In a robot vacuum's bin, air may reach the fan only through the filter, so the joint round the filter opening has to be tight under some 1,700 Pa. The opening is 124 × 41.5 mm. Round it the deck has a seat 0.7 mm deep, 136.6 mm wide, reaching 26.2 mm ahead of the opening's centre and 26.8 mm behind it, with its rear corners cut off. Two things come down level with the deck: the flange of the filter's basket, 130 × 47.5 mm, and outside it the lid's rim, 1.6 mm wide, along the sides and the rear. The lid is shut by hand and held by light catches; once the bin is in the robot, two ribs under the top shell also keep it down. 100,000 a year.

Two separate parts have to seal at the same level, so I put one flat gasket under both instead of a ring for each.

The catches are light, so the gasket has to be soft. It is foam, 1 mm thick in a seat 0.7 mm deep, so the flange and the rim both squeeze it by 30%. Its cells must be closed, as air would pass through open ones even at that squeeze. The squeeze takes up small steps between flange and rim, but it isn't free: even a soft closed-cell grade pushes back with 20 kPa or more, which on the some 1,400 mm² under the two makes 28 N or more. That may lift the lid by a few tenths of a millimetre against its light catches. The ribs press it down again as the bin goes in, and only there does the fan pull.

The outline stays 0.1 mm inside the seat, and the hole equals the filter opening. That leaves a band of 5.4 mm in front and about 6 mm at the sides and rear, wide enough to lie under the flange and the rim together and to hold on its adhesive. Being flat, it is die-cut from sheet.

CAD program (FreeCAD, mm):

```python
"""Lid seal. The lid's rim and the flange of the filter's basket both bear on it.

The filter opening's centre lies at x = 0, y = -92.25, with the front toward +y; the seal's underside is on z = 0.
"""

import math

import FreeCAD as App
import Part
from FreeCAD import Vector

LID = [(84.6, -60.05), (84.6, -88.3), (67.6, -88.3), (67.6, -113.8), (63, -118.4)]
LID_HINGE = (-63.7, 59)
LID_SEAL_T = 1
FILTER_X, FILTER_Y = 62, (-113, -71.5)


def symmetric(*corners):
    """A polygon from its right half."""
    points = [*corners, *[(-x, y) for x, y in reversed(corners)]]
    points.append(points[0])
    return Part.Face(Part.makePolygon([Vector(x, y, 0) for x, y in points]))


def filter_opening():
    y0, y1 = FILTER_Y
    box = Part.makeBox(2 * FILTER_X, y1 - y0, LID_SEAL_T, Vector(-FILTER_X, y0, 0))
    corners = [e for e in box.Edges if e.BoundBox.ZLength > LID_SEAL_T / 2]
    return box.makeFillet(3, corners)


def lid_seat(less=0.0):
    """The part of the lid that lies over the filter, grown by 0.7 - less and cut off short of the hinge."""
    grow = 0.7 - less
    shift = grow * math.tan(math.radians(22.5))  # along the sides, at the ends of the 45 degree corners
    (x0, y0), (x1, y1) = LID[3:]
    return symmetric(
        (x0 + grow, LID_HINGE[0] - 2.3 - less),
        (x0 + grow, y0 - shift),
        (x1 + shift, y1 - grow),
    )


seal = lid_seat(0.1).extrude(Vector(0, 0, LID_SEAL_T))
result = seal.cut(filter_opening())
Part.show(result)
```
